The lifting frame of a patient table rides on guide blocks round a fixed mast. This part is the frame's side plate toward the operator.

Datum: mast axis; x to the right of an operator who faces the mast; y toward the operator; heights from the floor with the lift at its reference position.
- Four guide blocks, 48 wide with steel bodies 78.6 long, faces at y 88.5, centred at x ±64, heights 265 and 370. Each has four M6 threads, 35 across and 50 up.
- Two cross webs, 20 thick, centred at x −277 and 135, edges at y 87, heights 355 to 750. M8 threads at heights 385, 495, 605 and 715.
- The deck lies on top at 750.
- A rubber buffer at x −230, y 92, top at 91, ends the 133 downward travel.
- A lid opening leaves room to y 107, screw heads included.
- Load: 9.2 kN along x on each block.
- 60 a year.

The sideways 9.2 kN a block decides the shape. Four M6 screws should not hold that by friction, so the blocks lie in two milled slots, 1.5 deep. The flank then carries 9,200/(1.5 x 78.6) = 78 MPa, which S235 takes. The slots are 48.3 wide, and steel foils fill the spare 0.3 once the frame runs freely.

The plate is laser-cut, 432 x 526 and 10 thick. Its outer face is at y 97, so an M8 head of 8 ends at 105, inside the lid's opening.

The slot floors lie at 88.5 and the plate's face at 87. Mast, rails and blocks vary by some tenths, so the webs are ground to the width that the blocks give; then blocks and webs seat together. Eight 9 mm holes take the webs' screws. Four 6 mm dowel holes are reamed through plate and webs after alignment and fix the position for good. The lower edge, at 224, is what meets the buffer.

The model, in build123d:

```python
"""Lift near side. Here y runs away from the operator, so the plate lies at y -87 to -97; x and heights are as in the brief."""

import math
from collections import namedtuple
from build123d import *

PX = (1, 0, 0)
PY = (0, 1, 0)
UP = (0, 0, 1)
SIDES = (1, -1)
CLEARANCE = {3: 3.4, 3.5: 3.9, 4: 4.5, 5: 5.5, 6: 6.6, 8: 9, 10: 11, 12: 13.5}
RING_WIDTH = 28
HUB_WIDTH = 5
PLATE = 20
RING_GAP = RING_WIDTH + HUB_WIDTH
RECESS = 2
Guide = namedtuple("Guide", "rail top sink d height width length steel holes")  # the rail's width, height, counterbore and screw; then the block's sizes
SIZE_20, SIZE_25 = Guide(20, 17.5, 8.5, 5, 30, 44, 92, 65.2, (50, 32)), Guide(23, 22, 9, 6, 40, 48, 104.6, 78.6, (50, 35))
GUIDE_SEAT = 1.5
DOWEL_D = 6
DOWEL_LENGTH = 20
BLOCK_ROOM = 0.3
BUFFER_HEIGHT = 20
LIFT = (-133, 192)
BASE_TOP = PLATE - RECESS + RING_GAP + PLATE
MAST = (200, 100, 8)
LIFT_GAUGE = 64
LIFT_BLOCKS = (265, 370)
DECK_TOP = 758
CUT = Mode.SUBTRACT
HANGING = (Align.CENTER, Align.CENTER, Align.MAX)
Bolts = namedtuple("Bolts", "kind d length places")  # places: the faces under the heads, z out of the work


def grid(length, width, x=0, y=0):
    return [(x + i * length / 2, y + j * width / 2) for i, j in ((-1, -1), (1, -1), (1, 1), (-1, 1))]


def facing(way, points):
    return [Plane(p, z_dir=way).location for p in points]


def level(z, points, way=UP):
    return facing(way, [(x, y, z) for x, y in points])


def moved(bolts, *frames):
    return bolts._replace(places=[frame * p for frame in frames for p in bolts.places])


def corners(points):
    """Each corner of a closed outline, with the ways to its two neighbours and its radius."""
    flat = [Vector(*p[:2]) for p in points]
    return [(p, (flat[k - 1] - p).normalized(), (flat[(k + 1) % len(flat)] - p).normalized(), sum(points[k][2:])) for k, p in enumerate(flat)]


def outline(points):
    """A face through (x, y) corners; a third number rounds that corner."""
    ends, edges = [], []
    for p, back, on, radius in corners(points):
        half = math.radians(back.get_angle(on)) / 2
        ends.append((p + back * (radius / math.tan(half)), p + on * (radius / math.tan(half))))
        if radius:
            edges.append(Edge.make_three_point_arc(ends[-1][0], p + (back + on).normalized() * (radius / math.sin(half) - radius), ends[-1][1]))
    edges += [Edge.make_line(ends[k - 1][1], ends[k][0]) for k in range(len(ends)) if (ends[k - 1][1] - ends[k][0]).length > 1e-6]
    face = Face(Wire(edges))
    return face if face.normal_at().Z > 0 else -face


def prism(points, start, end, along="z", mode=Mode.ADD):
    """Extrudes an outline: (x, y) along z, (y, z) along x, or (x, z) along y."""
    plane, way = {"z": (Plane.XY.offset(start), UP), "x": (Plane.YZ.offset(start), PX), "y": (Plane.XZ.offset(-start), PY)}[along]
    extrude(plane * outline(points), end - start, dir=way, mode=mode)


def block(x0, x1, y0, y1, z0, z1, mode=Mode.ADD):
    with Locations(((x0 + x1) / 2, (y0 + y1) / 2, (z0 + z1) / 2)):
        Box(abs(x1 - x0), abs(y1 - y0), abs(z1 - z0), mode=mode)


def bore(places, d, depth):
    with Locations(*places):
        Cylinder(d / 2, depth, align=HANGING, mode=CUT)


def clear(*sets):
    """Clearance holes."""
    for bolts in sets:
        bore([p * Pos(0, 0, 0.5) for p in bolts.places], CLEARANCE[bolts.d], bolts.length + 0.5)


def dowel_holes(places, above=DOWEL_LENGTH):
    """Reamed holes for dowels that stand on their places."""
    bore([p * Pos(0, 0, DOWEL_LENGTH + above) for p in places], DOWEL_D, DOWEL_LENGTH + above + 1)
    with Locations(*[p * Pos(0, 0, -1) for p in places]):
        Cone(0, DOWEL_D / 2, 0.3 * DOWEL_D, align=HANGING, mode=CUT)


def block_bolts(grip, size=SIZE_20):
    return Bolts("Screw", size.d, {8: 16, 8.5: 16, 12: 20}[grip], level(size.height + grip, grid(*size.holes)))


LIFT_INSIDE, LIFT_WALL, LIFT_WEB, LIFT_LEGS = MAST[1] / 2 + SIZE_25.height - 2 * GUIDE_SEAT, 10, -287, 145
LIFT_UNDER = BASE_TOP + BUFFER_HEIGHT - LIFT[0]
LIFT_WEBS = [Pos(LIFT_WEB + PLATE / 2, 0, 0), Pos(LIFT_LEGS - PLATE / 2, 0, 0)]


def lift_guides(z, sides=SIDES):
    return [Plane((x * LIFT_GAUGE, side * (MAST[1] / 2 - GUIDE_SEAT), z), UP, (0, side, 0)).location for side in sides for x in SIDES]


def lift_block_bolts(side):
    return moved(block_bolts(LIFT_WALL - GUIDE_SEAT, SIZE_25), *[p for z in LIFT_BLOCKS for p in lift_guides(z, [side])])


def web_bolts(side):
    return Bolts("Screw", 8, 25, facing((0, side, 0), [(0, side * (LIFT_INSIDE + LIFT_WALL), z) for z in range(385, 716, 110)]))


def web_dowels(side, webs=(Location(),)):
    return [web * p for web in webs for p in facing((0, side, 0), [(0, side * (LIFT_INSIDE - DOWEL_LENGTH / 2), z) for z in (440, 660)])]


side = -1

inside = side * LIFT_INSIDE
with BuildPart() as plate:
    block(LIFT_WEB, LIFT_LEGS, inside, inside + side * LIFT_WALL, LIFT_UNDER, DECK_TOP - 8)
    for x in SIDES:
        prism(grid(SIZE_25.width + BLOCK_ROOM, 2 * GUIDE_SEAT, x * LIFT_GAUGE, inside), LIFT_UNDER, DECK_TOP, mode=CUT)
    clear(lift_block_bolts(side), moved(web_bolts(side), *LIFT_WEBS))
    dowel_holes(web_dowels(side, LIFT_WEBS))

result = plate.part
```
